Design the cylinder body of an air-operated lever clamp, 3,000 a year. Take the foot as z = 0, the bore axis as centre and the work on the +y side.

- A 40 mm piston strokes 25 mm. Its seal starts at z = 12.4 when down; its guide ring ends at z = 45.2 when up. Air must enter outside those heights.
- Two covers with O-rings need 41 mm seats. Their inner faces lie at z = 8 and z = 50, each held by a DIN 472 41 × 1.75 ring.
- The top face, z = 60, carries a bracket at x = ±20, y = 20: two M6 screws reaching 13 mm down, and pilots 9.92 mm across and 1.8 mm high. They pull up with 2.0 kN in all.
- Four M8 screws on a 40 mm square hold the foot.
- Two R1/8 fittings and 4 mm round switches go on the -y side.

Pressure reaches 1.0 MPa, among coolant and chips. Width along x may not exceed 58 mm.

The switch grooves run the full height, so an extruded 6063-T6 section supplies them without milling, and 3,000 a year pays for the die. The bar is sawn, bored from both ends, drilled, tapped, honed and hard anodised.

The section is 52 mm square, leaving 0.75 mm outside the 10.5 mm counterbores of the M8 holes. A rib on the -y side reaches 33 mm from the axis and gives the ports depth: they stop 2.5 mm short of the bore. From there 2.5 mm drillings at z = 10 and z = 47 open beside the covers, clear of seal and guide ring. The C-shaped grooves are 4.2 mm across with a 3.2 mm mouth, so a 4 mm switch cannot fall out.

Recesses on the other faces leave 2.6 mm of wall at the bore and 2.1 mm at the cover seats: 1.0 × 20.5/2.1 = 9.8 MPa. Behind the ring grooves only about 0.9 mm remains. Seats 10 mm across and 2 mm deep take the bracket's pilots.

CAD program (build123d, mm):

```python
"""Body."""

from math import radians, tan
from build123d import *

BORE = 40  # H8, honed to Ra 0.2 under its hard coat
EDGE = 0.3  # broken edges and lead-ins of holes
BODY_W = 52
BODY_H = 60
BODY_CORNER = 2.3
SECTION_R = 0.4
RECESS_W = 21  # switch recess on three faces, split by a fin
RECESS_DEPTH = 3.4
RECESS_LIP = 2
RECESS_UNDERCUT = 1.8
FIN_W = 2
RIB_REACH = 33  # port rib, from the rod axis
RIB_FACE_W = 17.5
RIB_TAPER = 4.7
GROOVE_X = 12.5  # switch grooves beside the rib
GROOVE_D, GROOVE_MOUTH = 4.2, 3.2  # C-slot for 4 mm round switches, whose set screw jacks them against both lips
GROOVE_DEPTH = 4.8
RIB_W = 2 * GROOVE_X - GROOVE_MOUTH  # each flank of the rib runs on into the inner lip of a groove
HOLE_PITCH = 40
MOUNT_THREAD = 8
MOUNT_DRILL = 6.8
MOUNT_THREAD_DEPTH = 20
MOUNT_DRILL_DEPTH, DRILL_POINT = 31, 140
COUNTERBORE_D = 10.5
COUNTERBORE_DEPTH = 8
SCREW_THREAD = 6
SCREW_DRILL = 5
SCREW_THREAD_DEPTH = 16
PILOT_SEAT_D, PILOT_SEAT_DEPTH = 10, 2  # H8, at the mouths of the two M6 holes, for the pilots of the bracket
PORT_THREAD = 9.73
PORT_DRILL = 8.6
PORT_MOUTH = 12.4
PORT_THREAD_DEPTH = 9
PORT_DEPTH = 10.5
PORT_Z = (10, 44.5)  # clamp, release
PASSAGE_D = 2.5
PASSAGE_Z = (10, 47)  # each opens beside its cover
SEAT_D = 41
SEAT_MOUTH, SEAT_LEAD = 0.45, 0.8  # lead-ins for the O-ring: across, along
SEAT_CONE = 0.8  # stops the cover, and leads the piston seal into the bore
SEAT_PLAY = 0.2
RING_LIP = 1.5
RING_T = 1.75
RING_GROOVE_D, RING_GROOVE_W = 43.5, 1.85
COVER_FACE = RING_LIP + RING_T
REAR_COVER_T = 4.75
ROD_COVER_T = 6.75
REAR_FACE_Z = COVER_FACE + REAR_COVER_T
FRONT_FACE_Z = BODY_H - COVER_FACE - ROD_COVER_T
SEAT_DEPTHS = (REAR_FACE_Z + SEAT_PLAY, BODY_H - FRONT_FACE_Z + SEAT_PLAY)
ON_FLOOR = (Align.CENTER, Align.CENTER, Align.MIN)
HANGING = (Align.CENTER, Align.CENTER, Align.MAX)


def turned(profile):
    """The half section of a round piece, from its (radius, z) corners."""
    with BuildSketch(Plane.XZ) as half:
        with BuildLine():
            Polyline(*profile, close=True)
        make_face()
    return half.sketch


def body_section():
    """The outside of the extrusion."""
    half = BODY_W / 2
    with BuildSketch() as section:
        Rectangle(BODY_W, BODY_W)
        chamfer(section.vertices(), BODY_CORNER)
        with PolarLocations(half, 3, angular_range=270):
            with Locations((0, (RECESS_W + FIN_W) / 4), (0, -(RECESS_W + FIN_W) / 4)):
                Rectangle(2 * RECESS_DEPTH, (RECESS_W - FIN_W) / 2, mode=Mode.SUBTRACT)
            with Locations(*[(-(RECESS_DEPTH + RECESS_LIP) / 2, side * RECESS_W / 2) for side in (1, -1)]):
                Rectangle(RECESS_DEPTH - RECESS_LIP, 2 * RECESS_UNDERCUT, mode=Mode.SUBTRACT)
        flank = [(RIB_FACE_W / 2, -RIB_REACH), (RIB_W / 2, RIB_TAPER - RIB_REACH), (RIB_W / 2, -half)]
        Polygon(*flank, *[(-x, y) for x, y in reversed(flank)], align=None)
        with Locations(*[Location((side * GROOVE_X, GROOVE_DEPTH - GROOVE_D / 2 - half), -90) for side in (1, -1)]):
            Circle(GROOVE_D / 2, mode=Mode.SUBTRACT)
            Rectangle(GROOVE_DEPTH, GROOVE_MOUTH, align=(Align.MIN, Align.CENTER), mode=Mode.SUBTRACT)
        fillet(section.vertices(), SECTION_R)
    return section.sketch


corner = HOLE_PITCH / 2
free = [(side * corner, -corner) for side in (1, -1)]
covered = [(side * corner, corner) for side in (1, -1)]
foot, top = Plane.XY.rotated((0, 180, 0)), Plane.XY.offset(BODY_H)
with BuildPart() as body:
    extrude(body_section(), BODY_H)
    Cylinder(BORE / 2, BODY_H, align=ON_FLOOR, mode=Mode.SUBTRACT)
    # At each end a seat for the cover, with lead-ins for the seals, and a groove for the ring
    for z, inward, depth in ((0, 1, SEAT_DEPTHS[0]), (BODY_H, -1, SEAT_DEPTHS[1])):
        seat = [(0, 0), (SEAT_D / 2 + SEAT_MOUTH, 0), (SEAT_D / 2, SEAT_LEAD), (SEAT_D / 2, RING_LIP), (RING_GROOVE_D / 2, RING_LIP),
                (RING_GROOVE_D / 2, RING_LIP + RING_GROOVE_W), (SEAT_D / 2 + SEAT_MOUTH, RING_LIP + RING_GROOVE_W),
                (SEAT_D / 2, RING_LIP + RING_GROOVE_W + SEAT_LEAD), (SEAT_D / 2, depth - SEAT_CONE), (BORE / 2, depth), (0, depth)]
        revolve(turned([(r, z + inward * d) for r, d in seat]), mode=Mode.SUBTRACT)
    for face, spots in ((foot, free + covered), (top, free)):
        with Locations(*[face.location * Pos(spot) for spot in spots]):
            CounterSinkHole(COUNTERBORE_D / 2, COUNTERBORE_D / 2 + EDGE, COUNTERBORE_DEPTH, counter_sink_angle=90)
            Cylinder(MOUNT_THREAD / 2, MOUNT_THREAD_DEPTH, align=HANGING, mode=Mode.SUBTRACT)
            Cylinder(MOUNT_DRILL / 2, MOUNT_DRILL_DEPTH, align=HANGING, mode=Mode.SUBTRACT)
            with Locations((0, 0, -MOUNT_DRILL_DEPTH)):
                Cone(0, MOUNT_DRILL / 2, MOUNT_DRILL / 2 / tan(radians(DRILL_POINT / 2)), align=HANGING, mode=Mode.SUBTRACT)
    with Locations(*[(x, y, BODY_H) for x, y in covered]):
        CounterSinkHole(PILOT_SEAT_D / 2, PILOT_SEAT_D / 2 + EDGE, PILOT_SEAT_DEPTH, counter_sink_angle=90)
        with Locations((0, 0, -PILOT_SEAT_DEPTH)):
            CounterSinkHole(SCREW_THREAD / 2, SCREW_THREAD / 2 + EDGE, SCREW_THREAD_DEPTH - PILOT_SEAT_DEPTH, counter_sink_angle=90)
        Hole(SCREW_DRILL / 2)
    rib = Plane.XZ.offset(RIB_REACH)
    with Locations(*[rib.location * Pos(0, z) for z in PORT_Z]):
        CounterSinkHole(PORT_THREAD / 2, PORT_MOUTH / 2, PORT_THREAD_DEPTH, counter_sink_angle=90)
        Hole(PORT_DRILL / 2, PORT_DEPTH)
    with Locations(*[rib.location * Pos(0, z) for z in PASSAGE_Z]):
        Hole(PASSAGE_D / 2, RIB_REACH)

result = body.part
```
